Between a 750 W servo and a cycloidal reducer on the same axis, this part carries the torque, 7.2 N m at peak and up to 4,000 rpm. Distances run from the motor's face toward the reducer. The motor's shaft is 19 mm with a 6 mm key standing 2.5 proud, and ends at 35. The stub of the reducer's sun gear has the same diameter and key; it begins at 54 and meets a shoulder at 81. The motor's key lies from 9 to 32, the stub's from 57 to 78. A 32 x 45 x 7 lip seal sits from 8 to 15, and the housing's bore beyond it is 38. The motor's shaft runs in its own bearings; the sun gear has none, and floats between the reducer's planet gears. The motor has to come off in service, with a key put in through a hole at 27. Grease surrounds everything beyond the seal. 400 a year.

Both neighbours bring a keyed 19 mm shaft. The motor's bearings carry one end and the planet gears centre the other, so this is a sleeve with a socket in each end and no bearing of its own. It is turned from C45, 76 mm long, from 5 to 81 off the motor's face.

The seal sets the outside at 32. I keep that diameter all along, harden the seal's track by induction and grind it. A 14 mm web between the sockets keeps grease from creeping through to the motor.

Each keyway runs out in a groove of 26.5, which leaves 2.75 mm of wall; 7.2 N m twists that at about 2 MPa. The keys see 7.2 / 0.0095 = 760 N, or 14 MPa on the shorter one. An M4 set screw on each key holds the shaft endwise, and the motor's stands at 27, under the service hole. Its thread opens from the grease into the motor's socket, so it goes in with thread locker, which seals it, and with fresh locker whenever the motor has been off.

The model, in FreeCAD:

```python
"""J3 input shaft. Z runs toward the reducer from the shaft's motor end, which stands 5 off the motor's face."""

import FreeCAD as App
import Part
from FreeCAD import Vector

X = Vector(1, 0, 0)
Z = Vector(0, 0, 1)

# A DIN 6885 key: its shaft, its width, and the keyway's depth in the hub
KEY_SHAFT, KEY_WIDE, KEY_DEEP = 19, 6, 2.8
KEYWAY_R = KEY_SHAFT / 2 + KEY_DEEP
SEAL_J3 = (32, 45, 7)
J3_SHAFT_LONG, J3_SHAFT_SCREWS_AT, J3_MOTOR_SOCKET = 76, (22, 66), 32  # a web parts the motor's socket from the sun gear's
SUN_SOCKET, SOCKET_RELIEF = 30, (7.5, 4)  # a keyway runs out in a groove that is so much wider, and so long


def broken(profile):
    """A turned outline (r, z) in which (r, z, c) is a corner with a chamfer."""
    points = []
    for k, (r, z, *chamfer_size) in enumerate(profile):
        corner = Vector(r, 0, z)
        if not chamfer_size:
            points.append(corner)
            continue
        for other in (profile[k - 1], profile[(k + 1) % len(profile)]):
            step = Vector(other[0], 0, other[1]) - corner
            points.append(corner + step * (chamfer_size[0] / step.Length))
    return points


def turned(profile):
    points = broken(profile)
    section = Part.Face(Part.makePolygon(points + points[:1]))
    return section.revolve(Vector(0, 0, 0), Z, 360)


def keyway(start, end):
    return Part.makeBox(KEYWAY_R, KEY_WIDE, end - start, Vector(0, -KEY_WIDE / 2, start))


def cross_hole(size, outside_r, bore_r, z):
    """A set screw's thread, from the outside of a hub to its bore."""
    depth = outside_r - bore_r + 0.5
    return Part.makeCylinder(size / 2, depth + 0.5, Vector(outside_r, 0, z), -X)


J3_SOCKET_R, J3_SOCKET_FLOOR = (KEY_SHAFT + 0.02) / 2, J3_SHAFT_LONG - SUN_SOCKET
J3_SHAFT = [(0, J3_MOTOR_SOCKET), (J3_SOCKET_R, J3_MOTOR_SOCKET), (J3_SOCKET_R, 0, 0.5), (SEAL_J3[0] / 2, 0, 1), (SEAL_J3[0] / 2, J3_SHAFT_LONG, 1), (J3_SOCKET_R, J3_SHAFT_LONG, 0.5),
            (J3_SOCKET_R, J3_SOCKET_FLOOR), (0, J3_SOCKET_FLOOR)]
J3_KEYWAYS = (0, J3_MOTOR_SOCKET - SOCKET_RELIEF[1]), (J3_SOCKET_FLOOR + SOCKET_RELIEF[1], J3_SHAFT_LONG)
J3_SHAFT_SCREWS = [cross_hole(4, SEAL_J3[0] / 2, KEYWAY_R, z) for z in J3_SHAFT_SCREWS_AT]

shaft = turned(J3_SHAFT)
for z in (J3_KEYWAYS[0][1], J3_SOCKET_FLOOR):
    shaft = shaft.cut(Part.makeCylinder((KEY_SHAFT + SOCKET_RELIEF[0]) / 2, SOCKET_RELIEF[1], Vector(0, 0, z)))
for start, end in J3_KEYWAYS:
    shaft = shaft.cut(keyway(start, end))
for screw in J3_SHAFT_SCREWS:
    shaft = shaft.cut(screw)

result = shaft.removeSplitter()
Part.show(result)
```
